Soil simulant must not pack in behind the wheel servos of a test rover. Each servo sits in a pocket in its leg, with its back flush with the leg's inner face, and needs a lid there. The servo is already held from its front, so the lid bears no load.

Seen on the back, with the output axis as datum: the servo is 20 mm wide and reaches from 9.5 mm below to 24.5 mm above. It offers 1.6 mm holes for 2 mm tapping screws at 8 mm to each side, 7.5 below and 22.5 above. The leg's face round it is 24 mm wide and ends 12 mm below; from 24.5 mm above, its front edge slopes back at 42°. A cable recess in each side, 3 mm deep and 11 mm high, centred 8 mm above the axis, must stay open.

The two legs are mirror images. Four lids a year.

Since the lid carries nothing, a flat plate 1.5 mm thick is enough. It is filament-printed in PETG, flat and solid.

Both its faces are plain, with no countersinks or rims. Turned over, the same piece therefore fits the mirrored leg, and one drawing serves all four.

The outline follows the leg's foot, 24 mm wide and 39 mm high, with the front upper corner cut along the slope. It covers the gap round the servo, except at the two cable recesses, without standing out past the leg.

Two screws on a diagonal hold it. The servo has holes at all four corners, so the diagonal still meets two of them when the lid is turned over. The holes are 2.4 mm, clear of the 2 mm thread.

A notch in each long edge, 11 mm high and 5 mm deep, reaches exactly to the bottom of the cable recess. Either socket can be used with the lid on.

CAD program (OpenSCAD, mm):

```openscad
// Servo cover. Flat lid over the servo's back; the same piece fits both legs.

$fn = 96;

M2_CLEAR = 2.4;
AXLE_Z = -49;
SERVO_W = 20;
SERVO_L = 34;
SERVO_NOSE = 9.5;  // from the output to the lower end
SERVO_MID = SERVO_L / 2 - SERVO_NOSE;
SERVO_PITCH_X = 16;
SERVO_PITCH_Y = 30;
SERVO_HOLES = [for (k = [-1, 1], i = [-1, 1]) [i * SERVO_PITCH_X / 2, SERVO_MID + k * SERVO_PITCH_Y / 2]];
COVER_SCREWS = [SERVO_HOLES[0], SERVO_HOLES[3]];
PORT_Y = 8;
PORT_W = 11;
PORT_DEPTH = 3;
LEG_KNEE = -24.5;
LEG_FRONT_ANGLE = 42;
LEG_CORNER_R = 2;
FOOT_W = 24;
FOOT_DROP = 12;
COVER_T = 1.5;

module rounded_rectangle(w, h, r) {
    offset(r = r)
        square([w - 2 * r, h - 2 * r], center = true);
}

// The leg's front edge with its rounded knee, about the axle: x back, y up.
// The other sides lie beyond the cover.
module leg_front() {
    knee = LEG_KNEE - AXLE_Z;
    low = -2 * FOOT_DROP;
    back = FOOT_W;
    offset(r = LEG_CORNER_R)
        offset(delta = -LEG_CORNER_R)
            polygon([
                [-FOOT_W / 2, low],
                [back, low],
                [back, knee + (back + FOOT_W / 2) * tan(LEG_FRONT_ANGLE)],
                [-FOOT_W / 2, knee]
            ]);
}

linear_extrude(height = COVER_T)
    difference() {
        intersection() {
            leg_front();
            translate([0, SERVO_MID])
                rounded_rectangle(FOOT_W, 2 * (FOOT_DROP + SERVO_MID), LEG_CORNER_R);
        }
        for (i = [-1, 1])
            translate([i * FOOT_W / 2, PORT_Y])
                rounded_rectangle(FOOT_W - SERVO_W + 2 * PORT_DEPTH, PORT_W, LEG_CORNER_R / 2);
        for (p = COVER_SCREWS)
            translate(p)
                circle(r = M2_CLEAR / 2);
    }
```
